Design the right rear arm of a folding quadcopter. Datum: rotor axis at the pod's underside, x to the hinge, z up, mm.

Rotor bushes, Ø5 × 3, start at z 9 and 20.4. The motor, Ø8.5 × 20, stands at x 9.45 from z 3; it goes in from below, plug fitted, and needs cooling air. The gears depend on that distance. A Ø28 cap seats at z 17.5 with 1.4 mm screws at radius 10.6, ±108° from x. The ground is at z −15. A 1 mm cover, its underside at z 0.4, closes motor room and wire channel from below and keeps the motor up; 1.4 mm screws hold it at x 32.3 and 42.5. A propeller guard's peg enters a Ø2.2 hole from above at x 19.6.

The hinge post, Ø5.6, is at x 66.5. The arm rests at z 0.4; a 5.5 × 1 O-ring is closed above it at 9.5. A detent nose, radius 0.7, z 4.8–9.4, seats 5.05 from the hinge axis at −80° (open) and +31° (folded). Stops bear on the flanks, 5.75 from centre, up to 14 back from the hinge. Two 0.8 mm wires pass the hinge unthreaded.

Thrust is 0.7 N; handling 5 N at the pod. 100,000 yearly.

The gear distance decides the layout: both bushes and the motor sit in one ABS moulding, so 9.45 mm is cut once into the tool and no joint can shift it. ABS holds size well and takes small screws.

The motor is gripped only by a band near the cup's rim, 0.06 mm tight, and by crush ribs at three angles. Its flanks stand free, and slots in the cup's floor let the air out. A hatch below passes motor and plug.

The beam is 11.5 × 9 mm, hollowed from below for the wires. A 1.4 mm bulkhead crosses it 14 mm from the hinge, where a stop would otherwise push in a thin wall. The wires go round the hinge in an open groove 1.05 mm wide, so they are laid in with their plugs on.

The hub has a 0.65 mm deep gland for the O-ring and a notch for each position. A hollow foot reaches the ground. There is also a 2.2 mm hole beside the pod.

CAD program (build123d, mm):

```python
"""Rear arm right."""

import functools
import math
from build123d import *

REAR_Z = 15
FRONT_ARM, REAR_ARM = 85, 66.5  # hinge to rotor axis
FRONT_FOLD, REAR_FOLD = 118, 111  # they fold to 130 x 123
THIN = 1.1
RIB = 1.4
DRAFT, FINE = 1, 0.5  # degrees
PLAY = 0.2
POD_R = 14
CUP_H = 17.5
BLOCK_END, BLOCK_W = 28.3, 13
BEAM_W, BEAM_Z0, BEAM_Z1 = 11.5, 0.4, 9.4
GUARD_HOLE_X, GUARD_HOLE_D = 19.6, 2.2
FOOT_TOP, FOOT_TIP = (-12.4, -3.5, 11), (-8.5, -3.8, 10)  # from x, to x, width
WINDOW_ANGLE = 55
WINDOW_H = 5.4
MODULE = 0.3
PINION_TEETH = 9
WHEEL_TEETH = 54
CENTRES = MODULE * (PINION_TEETH + WHEEL_TEETH) / 2
MOTOR_D = 8.5
MOTOR_L = 20
MOTOR_Z = 3
BUSH_D = 5
BUSH_L = 3
LOWER_BUSH_Z = 9
UPPER_BUSH_Z = 20.4
BEARING_TOP = UPPER_BUSH_Z + BUSH_L
TIGHT = 0.06
LIGHT = 0.02
POD_SCREWS, POD_SEAT = [108, -108], 15.6  # angles from the arm; height of the heads
POD_SCREW_R = 10.6
CHANNEL_W, CHANNEL_END, THROAT_W, POCKET_X, POCKET_W = 9.2, 10.5, 3.8, 15, BLOCK_W - 2 * THIN
COVER_T = 1
COVER_SEAT = 1.6
THROAT_H = 5
HATCH_X, HATCH_H, MOTOR_BAND_Z, FLUE_W = CENTRES - MOTOR_D / 2 - 0.25, 5, 14.5, 3.4  # the opening under the motor; the band that grips it; the air slot behind it
MOTOR_RIBS = [(180, MOTOR_Z), (180, MOTOR_Z + MOTOR_L - 0.5), (40, HATCH_H), (-40, HATCH_H)]  # angle from the arm; z to which it runs from the band
OUTLETS, OUTLET_W, OUTLET_FROM = [(1.4, 11.6), (4.2, 11.2), (7, 9.8)], 1.7, 6.6  # slots in the cup's floor: x, and y of the outer end
POST_D = 5.6
HINGE_GAP = 0.1
GLAND_D = 8.2
GLAND_H = 0.75
GROOVE_R, GROOVE_MOUTH = (3.85, 4.9), 42  # the wires' way round the post: its radii, and the angle at which its outer wall ends
GROOVES = {FRONT_ARM: (-1, 100, 4.3), REAR_ARM: (1, 80, 3.4)}  # flank that it runs along, how far it goes on round the other, height
NOSE_R = 0.7
NOSE_SEAT = 5.05
NOTCH_FLANK = 55
HEEL = 14
FOLD_STOP, FOLD_PAD = 17.4, 3.6  # where a folded front arm bears on its stop, from the hinge; the pad's length
BULKHEADS = {FRONT_ARM: (FOLD_STOP + FOLD_PAD / 2, FOLD_PAD), REAR_ARM: (HEEL, RIB)}  # back an arm's wall where a stop bears: from the hinge, thickness
FRONT_DETENT, REAR_DETENT = -28, 80  # where the detent's nose lies, from the open arm's axis
SMALL = (1.4, 2.7, 1.16, 1.1)
POD_SCREW_L = 5
GRIP, PILOT_DEPTH = 1.2, 0.7  # floor of a screw well; depth of the socket that locates the boss


def slope(angle):
    return math.tan(math.radians(angle))


def polar(r, angle):
    return r * math.cos(math.radians(angle)), r * math.sin(math.radians(angle))


def outline(points, r=0):
    with BuildSketch() as s:
        area = sum(a[0] * b[1] - b[0] * a[1] for a, b in zip(points, [*points[1:], points[0]]))
        Polygon(*(points if area > 0 else points[::-1]), align=None)
        if r:
            fillet(s.vertices(), r)
    return s.sketch


def oblong(x0, x1, y0, y1, r=0):
    return outline([(x0, y0), (x1, y0), (x1, y1), (x0, y1)], r)


def prism(sketch, z0, z1, angle=0):
    """A sketch extruded from z0 to z1; it narrows toward z1 by the draft angle."""
    way = math.copysign(1, z1 - z0)
    with BuildPart() as p:
        extrude(Pos(0, 0, z0) * sketch, amount=abs(z1 - z0), dir=(0, 0, way))
        if angle:
            draft([f for f in p.faces() if abs(f.normal_at().Z) < 0.01], Plane((0, 0, z0), z_dir=(0, 0, way)), angle)
    return p.part


def brick(x0, x1, y0, y1, z0, z1, angle=0, r=0):
    return prism(oblong(min(x0, x1), max(x0, x1), min(y0, y1), max(y0, y1), r), z0, z1, angle)


def turned(profile, at=(0, 0), arc=360):
    """A profile of (r, z) points revolved about an upright axis."""
    with BuildPart() as p:
        revolve(Plane.XZ * outline(profile), Axis.Z, arc)
    return p.part.moved(Pos(*at))


def post(d, z0, z1, angle=FINE, at=(0, 0), lead=0):
    """A round boss or core pin of diameter d at z0 that narrows toward z1, with a lead-in chamfer at its tip."""
    tip, way = d / 2 - abs(z1 - z0) * slope(angle), math.copysign(1, z1 - z0)
    end = [(tip + lead * slope(angle), z1 - way * lead), (tip - lead, z1)] if lead else [(tip, z1)]
    return turned([(0, z0), (d / 2, z0), *end, (0, z1)], at)


def bore(d, z0, z1, angle=0, at=(0, 0), lead=0.3):
    """A hole from its mouth at z0 to its floor at z1, where it is d across, with a lead-in chamfer."""
    way = math.copysign(1, z1 - z0)
    mouth = d / 2 + abs(z1 - z0) * slope(angle)
    return turned([(0, z0), (mouth + lead, z0), (mouth, z0 + way * lead), (d / 2, z1), (0, z1)], at)


@functools.cache
def cup_skin(foot):
    """Cup and block, drafted from the seam down; the rear ones stand on a foot."""
    lean = CUP_H * slope(DRAFT)
    with BuildPart() as p:
        add(post(2 * POD_R, CUP_H, 0, DRAFT))
        fillet(p.edges().sort_by(Axis.Z)[0], 0.9)
        add(brick(POD_R / 2, BLOCK_END + 1, -BLOCK_W / 2, BLOCK_W / 2, CUP_H, 0, FINE))
        split(bisect_by=Plane((BLOCK_END, 0, 0), z_dir=(CUP_H, 0, lean)), keep=Keep.BOTTOM)
        if foot:
            loft([Pos(0, 0, z) * oblong(x0, x1, -w / 2, w / 2, 0.8) for z, (x0, x1, w) in ((0, FOOT_TOP), (-REAR_Z, FOOT_TIP))], ruled=True)
    return p.part


def beam_skin(length):
    with BuildSketch() as plan:
        add(oblong(BLOCK_END - 1, length, -BEAM_W / 2, BEAM_W / 2))
        with Locations((length, 0)):
            Circle(BEAM_W / 2)
    with BuildPart() as p:
        add(prism(plan.sketch, BEAM_Z0, BEAM_Z1, FINE))
        fillet([e for e in p.edges().group_by(Axis.Z)[-1] if e.center().X > BLOCK_END], 0.4)
    return p.part


def well_tube(at, floor, seat, screw):
    """The tube round a sunk screw, standing on a floor."""
    top = seat + GRIP + PILOT_DEPTH
    return post(screw[1] + 2.8 + 2 * (top - floor) * slope(FINE), floor, top, FINE, at)


def well_bore(at, mouth, seat, screw):
    """The way in for screw and driver, and the hole for the shank."""
    d, head = screw[:2]
    wide = head / 2 + 0.3
    return turned([(0, mouth), (wide + (seat - mouth) * slope(FINE), mouth), (wide, seat), (d / 2 + 0.1, seat), (d / 2 + 0.1, seat + GRIP), (0, seat + GRIP)], at)


def well_socket(at, seat, screw):
    """The socket in the tube's top that locates the other piece's boss."""
    return bore(screw[0] + 2.05, seat + GRIP + PILOT_DEPTH, seat + GRIP, 0, at, 0.25)


def hanging_boss(at, roof, seat, screw, tip=None):
    return post((tip or screw[0] + 1.9) + 2 * (roof - seat - GRIP) * slope(DRAFT), roof, seat + GRIP, DRAFT, at, 0.2)


POD_WELLS = [polar(POD_SCREW_R, a) for a in POD_SCREWS]


def throat_start(length):
    """Where an arm's wires come together, at its bulkhead."""
    return length - BULKHEADS[length][0]


def cover_screws(length):
    return [(BLOCK_END + 4, 0), (throat_start(length) - 10, 0)]


def arm_room(foot):
    """What is hollowed from above: cup and foot."""
    with BuildPart() as p:
        add(post(2 * (POD_R - THIN), CUP_H, THIN, DRAFT))
        if foot:
            loft([Pos(0, 0, z) * oblong(x0 + THIN, x1 - THIN, THIN - w / 2, w / 2 - THIN, 0.4) for z, (x0, x1, w) in ((THIN, FOOT_TOP), (THIN - REAR_Z, FOOT_TIP))], ruled=True)
    return p.part


def motor_hatch(less=0):
    """The opening under motor and block, through which the motor goes in with its plug on."""
    return oblong(HATCH_X + less, BLOCK_END - THIN - less, less - POCKET_W / 2, POCKET_W / 2 - less, 0.5)


def motor_way():
    """The room round the motor: it is gripped by a band at the cup's rim, and its flanks stand free in the air."""
    grip, free = (MOTOR_D - TIGHT) / 2, MOTOR_D / 2 + 0.25
    with BuildPart() as p:
        add(turned([(0, 0), (free + 0.05, 0), (free - 0.08, MOTOR_BAND_Z), (grip, MOTOR_BAND_Z + 0.4), (grip, CUP_H), (0, CUP_H)], (CENTRES, 0)))
        add(prism(motor_hatch(), 0, HATCH_H, DRAFT * 0.6))
        with BuildPart(mode=Mode.PRIVATE) as flanks:
            add(post(POCKET_W + 0.3, HATCH_H, MOTOR_BAND_Z, at=(CENTRES, 0)))
            add(brick(HATCH_X + 0.1, CENTRES + 3, 0.06 - POCKET_W / 2, POCKET_W / 2 - 0.06, HATCH_H, MOTOR_BAND_Z, FINE), mode=Mode.INTERSECT)
        add(flanks.part)
        add(brick(CENTRES, POCKET_X + 1, -FLUE_W / 2, FLUE_W / 2, 0, MOTOR_BAND_Z, FINE))
    return p.part


def wire_groove(length):
    """Open from below, it leads the wires round the pivot; they wind on its inner wall as the arm folds."""
    (side, reach, top), (inner, outer) = GROOVES[length], GROOVE_R
    lean = top * slope(FINE)
    ring = lambda r: [(inner, 0), (r, 0), (r - lean, top), (inner + lean, top)]
    with BuildPart() as p:
        add(Rot(0, 0, GROOVE_MOUTH - 1) * turned(ring(outer), arc=181 - GROOVE_MOUTH))
        add(Rot(0, 0, -reach) * turned(ring(BEAM_W / 2 + 1), arc=reach + GROOVE_MOUTH))
        add(prism(outline([(-8, 0), (-8, THROAT_W / 2 - 0.2), polar(outer - 0.05, 130), polar(inner + 0.3, 130), polar(inner + 0.3, 155), (-inner - 0.5, 0)]), 0, top, FINE))
    return (p.part if side > 0 else p.part.mirror(Plane.XZ)).moved(Pos(length, 0))


def hinge_bore(length):
    """Drafted like the post that it turns on."""
    r, floor = (POST_D + PLAY) / 2, BEAM_Z1 + HINGE_GAP - GLAND_H
    root = r + (floor - BEAM_Z0) * slope(FINE)
    return turned([(0, 0), (root + 0.3, 0), (root + 0.3, BEAM_Z0), (root, BEAM_Z0 + 0.3), (r, floor), (0, floor)], (length, 0))


@functools.cache
def wire_ways(length):
    """What is hollowed from below: the motor's room, block, channel, and the way round the pivot. Every wire is laid in, none is threaded."""
    with BuildPart() as p:
        add(motor_way())
        add(brick(POCKET_X, BLOCK_END - THIN, -POCKET_W / 2, POCKET_W / 2, 0, CUP_H - THIN, DRAFT * 0.6, 0.5))
        add(brick(BLOCK_END - 3, length - CHANNEL_END, -CHANNEL_W / 2, CHANNEL_W / 2, 0, BEAM_Z1 - THIN, FINE))
        roof = THROAT_H if length == FRONT_ARM else BEAM_Z1 - THIN - 0.5  # a front arm is solid above its wires, where the open stop bears
        add(brick(length - CHANNEL_END - 1, length - GROOVE_R[0] - 0.6, -THROAT_W / 2, THROAT_W / 2, 0, roof, FINE))
        start, end = throat_start(length), throat_start(length) + BULKHEADS[length][1]
        add(brick(start, end, -BEAM_W / 2, BEAM_W / 2, BEAM_Z1, BEAM_Z0 + COVER_T, FINE), mode=Mode.SUBTRACT)
        add(brick(start - 1, end + 1, -THROAT_W / 2, THROAT_W / 2, 0, THROAT_H, DRAFT))
        add(wire_groove(length))
    return p.part


def shaft_way():
    """The bearing post's bore from below: the way in for the shaft, the lower bush's seat, and the gap between the bushes."""
    seat, top = (BUSH_D - LIGHT) / 2, LOWER_BUSH_Z + BUSH_L
    return turned([(0, 0), (seat + 0.5, 0), (seat + 0.25, 0.3), (seat + 0.15, LOWER_BUSH_Z - 0.3), (seat, LOWER_BUSH_Z), (seat, top), (seat - 0.45, top), (seat - 0.55, UPPER_BUSH_Z), (0, UPPER_BUSH_Z)])


def window():
    """The opening in a front cup for its diffuser."""
    return Rot(0, 0, 180 - WINDOW_ANGLE) * turned([(POD_R - 1.6, CUP_H - WINDOW_H), (POD_R + 1, CUP_H - WINDOW_H), (POD_R + 1, CUP_H), (POD_R - 1.6, CUP_H)], arc=2 * WINDOW_ANGLE)


def motor_rib(angle, end):
    """A crush rib with a straight crest, drafted flanks and a lead-in; at three angles they keep the can from rocking."""
    r, way = (MOTOR_D - LIGHT) / 2, math.copysign(1, CUP_H - end)
    section = lambda z, crest: Pos(0, 0, z) * outline([(r, -crest), (r + 0.6, -crest - 0.35), (r + 0.6, crest + 0.35), (r, crest)])
    with BuildPart() as p:
        loft([section(end, 0.1), section(CUP_H, 0.3)], ruled=True)
        add(turned([(0, end), (r + 0.25, end), (r - 0.05, end + way), (0, end + way)]), mode=Mode.SUBTRACT)
    return p.part.moved(Pos(CENTRES, 0) * Rot(0, 0, angle))


@functools.cache
def left_arm(front):
    length, notches = (FRONT_ARM, (FRONT_DETENT, FRONT_DETENT + FRONT_FOLD)) if front else (REAR_ARM, (REAR_DETENT, REAR_DETENT - REAR_FOLD))
    motor = (CENTRES, 0)
    with BuildPart() as p:
        add([cup_skin(not front), beam_skin(length)])
        add(arm_room(not front), mode=Mode.SUBTRACT)
        # One moulding holds both bushes and the motor, so that the gears keep their distance
        add(post(BUSH_D + 2.7, THIN, BEARING_TOP))
        add(post(POCKET_W - 0.35, MOTOR_BAND_Z, CUP_H, at=motor))
        add([brick(2, HATCH_X + 0.3, -3.1, 3.1, THIN, CUP_H, FINE), brick(2, HATCH_X - 0.15, -0.9, 0.9, CUP_H, MOTOR_Z + MOTOR_L - 0.5, FINE)])
        add([well_tube(at, THIN, POD_SEAT, SMALL) for at in POD_WELLS])
        add([shaft_way(), bore(BUSH_D - LIGHT, BEARING_TOP, UPPER_BUSH_Z, lead=0.2), wire_ways(length)], mode=Mode.SUBTRACT)
        add([motor_rib(*rib) for rib in MOTOR_RIBS])
        add([well_bore(at, 0, POD_SEAT, SMALL) for at in POD_WELLS] + [well_socket(at, POD_SEAT, SMALL) for at in POD_WELLS], mode=Mode.SUBTRACT)
        add(bore(GUARD_HOLE_D, CUP_H, CUP_H - THIN, at=(GUARD_HOLE_X, 0), lead=0.2), mode=Mode.SUBTRACT)  # takes a propeller guard's peg
        for at in cover_screws(length):
            add(hanging_boss(at, BEAM_Z1 - THIN, COVER_SEAT, SMALL))
            add(bore(SMALL[3] - 0.05, COVER_SEAT + GRIP, COVER_SEAT + POD_SCREW_L + 0.6, 0.7, at, 0.2), mode=Mode.SUBTRACT)
        # Hinge: its bore, the O-ring's gland, and a notch for the open and one for the folded arm
        add([hinge_bore(length), post(GLAND_D, BEAM_Z1, BEAM_Z1 + HINGE_GAP - GLAND_H, DRAFT, (length, 0))], mode=Mode.SUBTRACT)
        apex = NOSE_SEAT + NOSE_R - NOSE_R / math.cos(math.radians(NOTCH_FLANK))
        vee = outline([(apex, 0), (apex + 3, -3 / slope(NOTCH_FLANK)), (apex + 3, 3 / slope(NOTCH_FLANK))], 0.45)
        side, _, groove = GROOVES[length]
        for angle in notches:
            floor = groove + THIN if side * angle > GROOVE_MOUTH else groove
            add(Pos(length, 0) * Rot(0, 0, angle) * prism(vee, BEAM_Z1, floor, FINE), mode=Mode.SUBTRACT)
        # Air enters the cap's vents, passes down the motor's flanks and leaves by the floor and the cover
        add([brick(x - OUTLET_W / 2, x + OUTLET_W / 2, s * OUTLET_FROM, s * y, THIN, 0, r=0.7) for x, y in OUTLETS for s in (-1, 1)], mode=Mode.SUBTRACT)
        if front:
            add(window(), mode=Mode.SUBTRACT)
        else:
            add(post(1.6, BEAM_Z0, BEAM_Z1 - 0.5, at=(length, 0.2 - BEAM_W / 2)))  # rib on the hinge
    return p.part


with BuildPart() as p:
    mirror(left_arm(False), about=Plane.XZ)

result = p.part
```
